A basin spout turns by hand on this joint and must stay where it is left, without leaking at 5 bar. The datum is the seat of the spout's fixed base on the deck. The base has a 16 mm socket from 1 to 15 mm up. On its rim lies a split retaining ring, 13.7 mm bore and 2 mm thick, under a nut that leaves it 0.25 mm of play and has an 18.3 mm hole above. The spout is a brass tube, 18 mm outside and 15 mm inside, starting 19 mm up and joined for good. A hand may load it with 100 N at a reach of 178 mm. Keep an 8 mm waterway. 3,000 a year.

One turned piece of CW617N does three jobs: bearing, seal and root of the spout.

The journal is 15.9 mm in the 16 mm socket. Two grooves of 12.6 mm take 2 mm O-rings in a gap of 1.7 mm, a squeeze of 15%. They seal, and their friction holds the spout's setting. Set 6 mm apart, they also steady the journal.

Above them, a 13.5 mm groove takes the split ring. The 18 mm shoulder over it rests on the ring, and the journal ends 0.5 mm short of the socket's floor, so the ring carries the weight and the spout neither lifts out nor binds.

Under the hand's load, 17.8 N m on this 13.5 mm round with an 8 mm bore gives 84 MPa, and the upper O-ring groove sees about as much. Even brass softened by brazing bears that.

The top 10 mm, at 14.9 mm, enters the tube with a thin gap for silver solder. The spigot is chromed after brazing.

CAD program (CadQuery, mm):

```python
"""Spout spigot. Turns in the base, and is brazed into the tube."""

import cadquery as cq

BASE_TOP = 15
JOURNAL_D = 15.9
GROOVE_D = 12.6
GROOVES = (4.5, 10.5)
SPIGOT_BORE = 8
SPIGOT_LAP = 10
RING_BORE = 13.7
RING_T = 2
RING_PLAY = 0.25
TUBE_D = 18
TUBE_WALL = 1.5
TUBE_FOOT = 19


def ring(bore, d, t):
    return cq.Workplane("XY").circle(d / 2).circle(bore / 2).extrude(t)


lap_d = TUBE_D - 2 * TUBE_WALL - 0.1
p = (
    cq.Workplane("XY", origin=(0, 0, 1.5))
    .circle(JOURNAL_D / 2)
    .extrude(TUBE_FOOT - 1.5)
    .faces(">Z")
    .workplane()
    .circle(TUBE_D / 2)
    .extrude(BASE_TOP + RING_T - TUBE_FOOT)
    .faces(">Z")
    .workplane()
    .circle(lap_d / 2)
    .extrude(SPIGOT_LAP)
    .faces("<Z or >Z")
    .edges()
    .chamfer(0.5)
)
for root, z, width in [(GROOVE_D, z - 1.35, 2.7) for z in GROOVES] + [(RING_BORE - 0.2, BASE_TOP - RING_PLAY, RING_T + RING_PLAY)]:
    p = p.cut(ring(root, TUBE_D, width).translate((0, 0, z)))

result = p.faces(">Z").workplane().hole(SPIGOT_BORE)
```
